A spraying drone's electronics lie on a six-sided deck, 530 mm across flats and with its corners cut off 275 mm from the centre, and need a lid against rain and spray; 100 a year. From the deck's centre, with x toward the middle of a side, threads for M3 screws lie 256 mm out on each side, 48 mm either way of its middle, under a foam gasket 1.4 mm thick when pressed. Four engine mounts, 40 mm across, rise through the lid at (±82, −123) and (±82, 183). So do 10 mm pillars at (127, ±45), (188, ±80), (−102, 88) and (−163, 123). A rectifier at (−176, 0) has a shoulder of 80 × 130 mm, 42.8 mm above the deck, which must seal under the lid with the same foam; its head of 56 × 104 mm stands through. The lid also carries three 12 mm buttons and lamps, three 20 mm lead grommets, two 5 mm aerial grommets and a 6.5 mm aerial socket.

One piece without seams keeps water out best. At 100 a year an injection mould of this size won't pay, so I form the lid from 2.5 mm ABS sheet and rout its rim and openings.

The sides slope by 28°, which frees the part from its tool and gives buttons, lamp and two aerials a face that sheds water. The wall comes out at about 2.2 mm. The lid is 45 mm high, so its inside is 42.8 mm above its foot. With 1.4 mm of foam under both rim and roof, it meets the rectifier's shoulder exactly. But only the rim is screwed down. Taken as a clamped disc 450 mm across, the roof lifts 0.6 mm at the rectifier under some 10 N, while pressing the 3,900 mm² of foam there from 2 to 1.4 mm takes over 50 N. Without adhesive, that foam stays all but unpressed, and water can creep in round the window. So I ask the gasket's designer for the same foam, 2 mm thick, with adhesive on both faces and 10 mm wide or more all round. At assembly the roof is pressed down on it by hand. When let go, the foam springs back to about 1.9 mm and lifts the roof by 0.5 mm, so it's the bond that keeps water out there, not pressure. The gasket is cut through and renewed whenever the lid comes off. The model below shows the lid alone, without the gasket.

A flat flange 15 mm wide takes the twelve screws. Its corners are rounded to 120 mm, so that 6 mm of foam still lies under it where the deck's corners are cut. The openings are larger than what passes: 44 mm for the mounts and 14 mm for the pillars, so that rubber grommets close them. The rectifier's window is 60 × 108 mm, which leaves 10 mm or more of its shoulder under the roof for the gasket.

The model, in CadQuery:

```python
"""Cover. x and y are counted from the deck's centre, and z from the lid's foot, which lies 1.4 mm above the deck."""

import math
import cadquery as cq

BOTH = (1, -1)
CLEAR = {3: 3.4, 4: 4.5, 5: 5.5, 6: 6.6, 8: 9}


def polar(radius, degrees, across=0):
    a = math.radians(degrees)
    return (radius * math.cos(a) - across * math.sin(a), radius * math.sin(a) + across * math.cos(a))


ARM_ANGLES = (-90, -30, 30, 90, 150, 210)
APOTHEM = 265
SIDE_ANGLES = tuple(a + 30 for a in ARM_ANGLES)
BLOCK_AT = 125
BLOCK_L = 85
BLOCK_END = 15
BLOCK_SCREWS = [(x, s * 25) for x in (BLOCK_END / 2, BLOCK_L - BLOCK_END / 2) for s in BOTH]
PANEL_SCREW = (9, 48)
RIM_SCREWS = [polar(APOTHEM - PANEL_SCREW[0], a, t * PANEL_SCREW[1]) for a in SIDE_ANGLES for t in BOTH]
COVER_H = 45
COVER_T = 2.2
COVER_FOOT = 250
COVER_CORNER = 120
COVER_SLOPE = 28
COVER_WAY_D, COVER_WAYS = 20, {  # the ignition's leads share a gland with no others
    "Ignition grommet": (-112, 146), "Service grommet": (76, 84), "Antenna grommet": (-125, -160)}
PILLAR_WAY_D = 14
SERVICE_PILLARS = [polar(BLOCK_AT + x, s * 30, -s * abs(y)) for x, y in BLOCK_SCREWS[::2] for s in BOTH]
IGNITION_PILLARS = [polar(BLOCK_AT + x, 150, y) for x, y in BLOCK_SCREWS[1::2]]
PILLARS_AT = SERVICE_PILLARS + IGNITION_PILLARS
RECTIFIER_AT = (-176, 0)
RECTIFIER_WINDOW = (60, 108)  # the roof round it is glued to the rectifier's gasket, since no screw holds it down there
MOUNT_WAY_D = 44
AERIAL_Z = 36
AERIAL_ACROSS = 32
AERIAL_WAY_D = 5
SMA_AT = (-8, -200)
SMA_D = 6.5
BUTTON_Z, BUTTONS_ACROSS, LAMP_TURN, PANEL_HOLE = 24, (-14, 35), -14, 12
CASE_FRONT = -110
GENERATOR_REAR = 170
MOUNT_X = 82
ENGINE_FOOT_T = 26
FEET_Y = (CASE_FRONT - ENGINE_FOOT_T / 2, GENERATOR_REAR + ENGINE_FOOT_T / 2)
POSTS_AT = [(s * MOUNT_X, y) for y in FEET_Y for s in BOTH]


def hexagon(apothem, corner, turn=30):
    points = [polar(apothem / math.cos(math.pi / 6), turn + 60 * k) for k in range(6)]
    return cq.Sketch().polygon(points + points[:1]).vertices().fillet(corner)


def cover_shape(inset):
    """The cover's outside, or with inset its inside, standing on its flange."""
    slope = math.radians(COVER_SLOPE)
    shift = inset / math.cos(slope)
    return (
        cq.Workplane("XY")
        .placeSketch(hexagon(COVER_FOOT - shift + COVER_T * math.tan(slope), COVER_CORNER - shift))
        .extrude(COVER_H - inset, taper=COVER_SLOPE)
        .faces(">Z").edges().fillet(7 - inset)
    )


def on_cover(azimuth, reach, offset=(0, 0), sideways=0, z=BUTTON_Z, d=PANEL_HOLE + 0.2):
    """A hole in the cover's slope."""
    slope = math.radians(COVER_SLOPE)
    x, y = polar(reach - z * math.tan(slope), azimuth, sideways)
    way = cq.Vector(*polar(-math.cos(slope), azimuth), -math.sin(slope))
    return cq.Solid.makeCylinder(d / 2, 5, cq.Vector(x + offset[0], y + offset[1], z), way)


def holes_down(points, z, d, depth=3):
    return cq.Workplane("XY", origin=(0, 0, z)).pushPoints(points).circle(d / 2).extrude(-depth)


COVER_BASE = COVER_FOOT + COVER_T * math.tan(math.radians(COVER_SLOPE))
BUTTON_HOLES = [on_cover(SIDE_ANGLES[0], COVER_BASE, sideways=s) for s in BUTTONS_ACROSS]
LAMP_HOLE = on_cover(-90 + LAMP_TURN, COVER_CORNER, polar((COVER_BASE - COVER_CORNER) / math.cos(math.pi / 6), -90))
AERIAL_HOLES = [on_cover(-90 + 30 * s, COVER_BASE, sideways=-s * AERIAL_ACROSS, z=AERIAL_Z, d=AERIAL_WAY_D) for s in BOTH]

cover = (
    cq.Workplane("XY")
    .placeSketch(hexagon(APOTHEM, COVER_CORNER))
    .extrude(COVER_T)
    .union(cover_shape(0))
    .cut(cover_shape(COVER_T))
)

rectifier_window = (
    cq.Workplane("XY", origin=(*RECTIFIER_AT, COVER_H))
    .rect(*RECTIFIER_WINDOW)
    .extrude(-2 * COVER_T)
    .edges("|Z").fillet(6)
)
cover = cover.cut(holes_down(POSTS_AT, COVER_H, MOUNT_WAY_D, 2 * COVER_T)).cut(rectifier_window)

for hole in [*BUTTON_HOLES, LAMP_HOLE, *AERIAL_HOLES]:
    cover = cover.cut(cq.Workplane(obj=hole))

cover = (
    cover
    .cut(holes_down([SMA_AT], COVER_H, SMA_D))
    .cut(holes_down(RIM_SCREWS, COVER_T, CLEAR[3]))
    .cut(holes_down(PILLARS_AT, COVER_H, PILLAR_WAY_D))
    .cut(holes_down(list(COVER_WAYS.values()), COVER_H, COVER_WAY_D))
)

result = cover
```
